Behind each end scanner of a driverless vehicle the body has an opening that shows the inside; this piece closes it. Measure from the centre of the scanner's foot. The scanner has a body 80 mm square and 46 mm high, then a round hood of up to 66 mm diameter that ends 86 mm up. The body wall's inner face is 33 mm behind, its opening is 84 mm wide, and a ceiling lies 90 mm up. The scanner's mounting pad, 130 mm wide, has M4 screws 56 mm to each side that can hold the piece too. It bears no load. 600 a year.

The cover must stand just behind the body wall, but the scanner's square body reaches 40 mm back and is in the way. So the piece bridges it.

It is one strip of 1.5 mm DC01, laser-cut and bent once, 130 mm wide and 86 mm high. The upright stands 35 to 36.5 mm behind the centre, which leaves 2 mm to the hood and nearly as much to the wall. An opening 84 mm wide and 48 mm high clears the scanner's body by 2 mm at the sides and top.

The same cut divides the foot into two tongues, each 23 mm wide. They lie under the pad's own M4 screws, so the filler needs no screws of its own. The top ends 4 mm under the ceiling. It is painted in the body's colour because it can be seen past the scanner.

The model, in CadQuery:

```python
"""Waist filler. Bridges a scanner's body and closes the waist behind its window; its two tongues lie under the pad's screws"""

import cadquery as cq

WALL = 3
WAIST_X = 328
PANEL_T = 1.5
SCANNER_X = 358
SCANNER = (80, 46, 40)
SCANNER_PAD = (52, 130, 10)
PAD_SCREW_Y = 56
CLEAR = {3: 3.4, 4: 4.5, 5: 5.5, 6: 6.6, 8: 9, 12: 13.5}


def bent(back, front, top, thick, wide):
    """Upright sheet with a foot, bent at an inside radius of one thickness."""
    return (
        cq.Workplane("XZ", origin=(0, wide / 2, 0))
        .moveTo(back, top)
        .lineTo(back, 2 * thick)
        .tangentArcPoint((2 * thick, -2 * thick))
        .lineTo(front, 0)
        .lineTo(front, thick)
        .lineTo(back + 2 * thick, thick)
        .tangentArcPoint((-thick, thick))
        .lineTo(back + thick, top)
        .close()
        .extrude(wide)
    )


back, wide = WAIST_X - WALL - 3.5 - SCANNER_X, SCANNER_PAD[1]

window = (
    cq.Workplane("XY")
    .box(2 * SCANNER[0], SCANNER[0] + 4, 2 * (SCANNER[1] + 2))
    .edges("|X")
    .fillet(2)
)

filler = (
    bent(back, 10, SCANNER[1] + SCANNER[2], PANEL_T, wide)
    .cut(window)
    .copyWorkplane(cq.Workplane("XY", origin=(0, 0, PANEL_T)))
    .pushPoints([(0, -PAD_SCREW_Y), (0, PAD_SCREW_Y)])
    .hole(CLEAR[4])
)

result = filler
```
